Each rotor of a toy quadcopter is geared to its motor, and one piece must hold both at 10.8 mm centres, where the gears have only 0.075 mm of tip clearance; 1,200,000 are needed a year. From the rotor's axis and the plane of its supports, the motor, 8.5 mm across and warm, stands inboard with its lower face 4 mm down and a 3.8 mm pinion below it, the wheel's hub ends 4.8 mm down, and the propeller's hub begins 10.8 mm up, above a 6.1 mm hole in the cover. A 2 mm shaft runs in two bought bushes, 4 mm across and 2 mm long, at up to 5,700 rpm and 9.4 mN m, and the body offers 1.4 mm screws 12.7 mm inboard, 7.7 mm either side, and 12.6 mm outboard on a seat 2 mm lower that reaches 2.45 mm inboard of its screw, with a 1.8 mm peg 18.9 mm inboard.

Nylon suits press fits beside a warm motor, and a single moulding fixes the centre distance in the mould and not in assembly.

The bushes sit at the ends of a 5.8 mm column, 13 mm apart between centres, which is all the length that the two hubs leave. Their seats are 3.95 mm with six small crush ribs, which still grip if the bore comes out wide. The motor's socket is made the same way, 8.45 mm and 6.5 mm deep, with a ledge below that has a 6 mm hole for the pinion.

Two webs, 0.9 mm thick and 4.8 mm high, join column and socket with the 1 mm deck between them, so that the column can't rock across the arm. Ears on the deck take the screws, the outboard one a step lower. The peg's hole is a slot along the arm, so the screws alone set the lengthwise position. Core pins from both mould halves form the bores.

The part in FreeCAD (millimetres):

```python
"""Carrier. The rotor's axis is x = y = 0, the plane of the supports is z = 76, and the motor stands inboard, toward -x."""

import math
import FreeCAD as App
import Part
from FreeCAD import Vector

ROTOR_PITCH = 160
ARM = ROTOR_PITCH / math.sqrt(2)
DRAFT = 0.6
CLEAR_D = 1.6
SLOT = 0.6
SHELL_TUBE_D = 4.3
MODULE = 0.3
PINION_TEETH = 10
WHEEL_TEETH = 62
CENTRES = MODULE * (PINION_TEETH + WHEEL_TEETH) / 2
MOTOR_D = 8.5
MOTOR_Z = 72
SOCKET_D, SOCKET_Z, SOCKET_LEDGE_D, SQUEEZE, CRUSH = 10.1, (71.2, 78.5), 6, 0.025, 0.045
BUSH_D = 4
BUSH_H = 2
BUSH_OUT = 0.2
COLUMN_D, COLUMN_BORE, COLUMN_Z = 5.8, 3, (71.7, 86.3)
DECK_Z, DECK_T, EAR_D, TAIL_R, TAIL_PEG_D = 76, 1, 3.4, 94.2, 1.8
WEB_T, WEB_Z = 2.3, (DECK_Z - 2.5, SOCKET_Z[1] - 0.2)  # a web on either side ties the column to the motor's socket, so that it can't rock across the arm
WALL = 0.9
TIP_SCREW = (ARM + 12.6, 0)
TIP_KNEE = TIP_SCREW[0] - ARM - (SHELL_TUBE_D + SLOT) / 2 - 0.5  # from the rotor to where the carrier steps down to its tip's ear
EAR_SCREWS = ((100.4, 7.7), (100.4, -7.7))
TIP_DROP = 2


def pin(d, z0, z1, draft=0, at=(0, 0)):
    """A round boss or hole along z, d across at z0, that widens toward z1 by its draft."""
    far = d + 2 * abs(z1 - z0) * math.tan(math.radians(draft))
    base = Vector(at[0], at[1], min(z0, z1))
    if draft:
        r0, r1 = (d / 2, far / 2) if z1 > z0 else (far / 2, d / 2)
        return Part.makeCone(r0, r1, abs(z1 - z0), base)
    return Part.makeCylinder(d / 2, abs(z1 - z0), base)


def block(x, y, z, draft=0):
    """A block between two values each of x, y and z, at size at its first z, that widens toward the second by its draft."""
    grow = abs(z[1] - z[0]) * math.tan(math.radians(draft))
    (x0, x1), (y0, y1) = sorted(x), sorted(y)
    if not draft:
        return Part.makeBox(x1 - x0, y1 - y0, abs(z[1] - z[0]), Vector(x0, y0, min(z)))
    ends = []
    for g, h in zip((0, grow), z):
        points = [Vector(x0 - g, y0 - g, h), Vector(x1 + g, y0 - g, h), Vector(x1 + g, y1 + g, h), Vector(x0 - g, y1 + g, h)]
        ends.append(Part.makePolygon(points + points[:1]))
    return Part.makeLoft(ends, True, True)


def ear(start, end, z):
    """A strip of the deck, square at its start and round about its end."""
    a, b = Vector(start[0], start[1], z), Vector(end[0], end[1], z)
    along = (b - a).normalize() * (EAR_D / 2)
    across = Vector(-along.y, along.x, 0)
    wire = Part.Wire([
        Part.LineSegment(a - across, b - across).toShape(),
        Part.Arc(b - across, b + along, b + across).toShape(),
        Part.LineSegment(b + across, a + across).toShape(),
        Part.LineSegment(a + across, a - across).toShape(),
    ])
    return Part.Face(wire).extrude(Vector(0, 0, DECK_T))


def slotted_pin(d, z0, z1, at=(0, 0)):
    """A pin drawn out along x by SLOT."""
    r, s = d / 2, SLOT / 2
    wire = Part.Wire([
        Part.LineSegment(Vector(-s, -r, 0), Vector(s, -r, 0)).toShape(),
        Part.Arc(Vector(s, -r, 0), Vector(s + r, 0, 0), Vector(s, r, 0)).toShape(),
        Part.LineSegment(Vector(s, r, 0), Vector(-s, r, 0)).toShape(),
        Part.Arc(Vector(-s, r, 0), Vector(-s - r, 0, 0), Vector(-s, -r, 0)).toShape(),
    ])
    return Part.Face(wire).extrude(Vector(0, 0, z1 - z0)).translated(Vector(at[0], at[1], z0))


def about(middle, size):
    return middle - size / 2, middle + size / 2


def ribbed_seat(d, z0, z1, at=(0, 0)):
    """A light press for a part d across, with six crush ribs that still grip where the moulded bore comes out wide."""
    low, height = min(z0, z1), abs(z1 - z0)
    seat = Part.makeCylinder(d / 2 - SQUEEZE, height, Vector(0, 0, low))
    rib = Part.makeCylinder(0.5, height, Vector(d / 2 - CRUSH + 0.5, 0, low))
    ribs = [rib.rotated(Vector(0, 0, 0), Vector(0, 0, 1), 60 * i) for i in range(6)]
    return seat.cut(ribs).translated(Vector(at[0], at[1], 0))


def make_carrier():  # about the rotor's axis
    ears, tip, tail, motor = [(r - ARM, t) for r, t in EAR_SCREWS], (TIP_SCREW[0] - ARM, 0), (TAIL_R - ARM, 0), (-CENTRES, 0)
    bush_seats = [ribbed_seat(BUSH_D, z, z + way * (BUSH_H - BUSH_OUT)) for z, way in zip(COLUMN_Z, (1, -1))]
    motor_seat = ribbed_seat(MOTOR_D, MOTOR_Z, SOCKET_Z[1], motor)

    solids = [ear((TIP_KNEE, 0), tail, DECK_Z)]
    solids += [ear(motor, end, DECK_Z) for end in ears]
    solids.append(ear((TIP_KNEE - 0.5, 0), tip, DECK_Z - TIP_DROP))  # the tip's ear, a step lower
    solids.append(block((TIP_KNEE - DECK_T, TIP_KNEE), about(0, EAR_D), (DECK_Z - TIP_DROP, DECK_Z)))
    for z in COLUMN_Z:
        solids.append(pin(COLUMN_D, DECK_Z + DECK_T / 2, z, -DRAFT))
    for z in SOCKET_Z:
        solids.append(pin(SOCKET_D, DECK_Z + DECK_T / 2, z, -DRAFT, motor))
    solids.append(block((0, TIP_KNEE - 0.1), about(0, WALL), (WEB_Z[0], DECK_Z), DRAFT))
    solids.append(block((-CENTRES, 0), about(0, 2 * WEB_T), (DECK_Z, DECK_Z + DECK_T)))
    for side in (1, -1):
        for z in WEB_Z:
            solids.append(block((-CENTRES, 0), about(side * WEB_T, WALL), (DECK_Z + DECK_T / 2, z), -DRAFT))
    carrier = solids[0].multiFuse(solids[1:]).removeSplitter()

    holes = [pin(COLUMN_BORE, *COLUMN_Z, DRAFT)]
    holes += bush_seats
    holes.append(motor_seat)
    holes.append(pin(MOTOR_D - 0.2, SOCKET_Z[1] - 0.6, SOCKET_Z[1], 20, motor))
    holes.append(pin(SOCKET_LEDGE_D, SOCKET_Z[0], MOTOR_Z, at=motor))
    for screw in (*ears, tip):
        holes.append(pin(CLEAR_D, DECK_Z - TIP_DROP, DECK_Z + DECK_T, at=screw))
    holes.append(slotted_pin(TAIL_PEG_D + 0.15, DECK_Z, DECK_Z + DECK_T, tail))  # along the arm, the screws alone place the carrier
    for hole in holes:
        carrier = carrier.cut(hole)
    return carrier.removeSplitter()


result = make_carrier()
Part.show(result)
```
